- Closes the end of a carriage's top plate and hides a belt-tension screw; taken off to reach that screw.
- The plate's end is 60 wide and 18 high, with a central groove 18 wide and 10.6 high, open below.
- M3 threads at y = 0 and ±25.75, 4.5 below the top.
- Two T-slots at y = ±17 open upward, 8 wide inside, floor 6.5 below the top. Users drop in M4 square nuts, 7 mm wide, at the ends with the cap in place.
- A central recess in the top, 19 wide and 0.7 deep, should run on.
- With the end buffers fully squeezed, 9 mm remain between the plate and the end block.
- Carton dust and knocks; no working load.
- 800 a year: two on every axis.

Nothing loads this piece, but tools and boxes bump it and it comes off at every belt adjustment. Black acetal takes that without burrs or chipped finish. At 800 a year a mould isn't worth its cost for a flat shape, so I mill it from plate.

It is 7 mm thick, which keeps it off the end block. The M3 heads sink 3.2 mm and 3.8 mm stays under them.

Two notches, 10 mm wide and 6 mm deep, stand in line with the T-slots. Their floor is drawn 0.5 mm above the slots' floor, so that a nut pushed in drops slightly. The M3 screws have 0.2 mm of play in their 3.4 mm holes, so a cap that sits low still has its floor 0.3 mm above the slots'. With notches 6.4 mm deep it would lie 0.1 mm under, and the nut would meet a step. Sideways the notches are 1 mm wider than the slots on each side, so a nut that lies off centre has to be nudged across. The inside corners have the cutter's 1.7 mm radius. The plate's top recess runs on through the cap, and the outer corners are chamfered 1 mm.

CAD program (CadQuery, mm):

```python
"""Slider cap. z = 0 lies on the end of the slider, the carriage's top plate, and y = 0 is level with its underside; x is the brief's y. The notches let nuts into its T-slots, and its recess runs on through the cap."""

import cadquery as cq

CLEAR = {3: 3.4, 4: 4.5, 5: 5.5}  # clearance drills
COUNTERBORE = {3: 6, 4: 7.5, 5: 9.5}
LOAD_Z = 79
SLIDER_W = 60
SLIDER_H = 18
SLIDER_Z = LOAD_Z - SLIDER_H
SLIDER_SLOT_PITCH = 34
SLIDER_RECESS = (19, 0.7)
CAP_T, CAP_CHAMFER, CAP_SCREWS_Y, CAP_SCREW_Z = 7, 1, (-25.75, 0, 25.75), 74.5
CAP_NOTCH = (10, 6)  # width, depth; its floor is drawn 0.5 above that of the slider's slot, more than the screws' play of 0.2, so that a nut meets no step
CAP_CBORE = 3.2
CAP_CORNER = 1.7


def cap_outline():
    """Anticlockwise."""
    half, inner, outer = SLIDER_W / 2, (SLIDER_SLOT_PITCH - CAP_NOTCH[0]) / 2, (SLIDER_SLOT_PITCH + CAP_NOTCH[0]) / 2
    floor, (recess_w, step) = SLIDER_H - CAP_NOTCH[1], SLIDER_RECESS
    side = [(half - CAP_CHAMFER, 0), (half, CAP_CHAMFER), (half, SLIDER_H - CAP_CHAMFER), (half - CAP_CHAMFER, SLIDER_H), (outer, SLIDER_H),
            (outer, floor), (inner, floor), (inner, SLIDER_H),
            ((recess_w + step) / 2, SLIDER_H), ((recess_w - step) / 2, SLIDER_H - step)]
    return side + [(-x, y) for x, y in side[::-1]]


# the inside corners of the notches and the recess
inside = cq.selectors.BoxSelector(
    (-SLIDER_W / 2 + CAP_CHAMFER, CAP_CHAMFER, 0),
    (SLIDER_W / 2 - CAP_CHAMFER, SLIDER_H - SLIDER_RECESS[1] / 2, CAP_T),
)

cap = (
    cq.Workplane("XY")
    .polyline(cap_outline())
    .close()
    .extrude(CAP_T)
    .edges("|Z")
    .edges(inside)
    .fillet(CAP_CORNER)  # the cutter's radius
    .faces(">Z")
    .workplane(origin=(0, CAP_SCREW_Z - SLIDER_Z, CAP_T))
    .pushPoints([(y, 0) for y in CAP_SCREWS_Y])
    .cboreHole(CLEAR[3], COUNTERBORE[3], CAP_CBORE)
)

result = cap
```
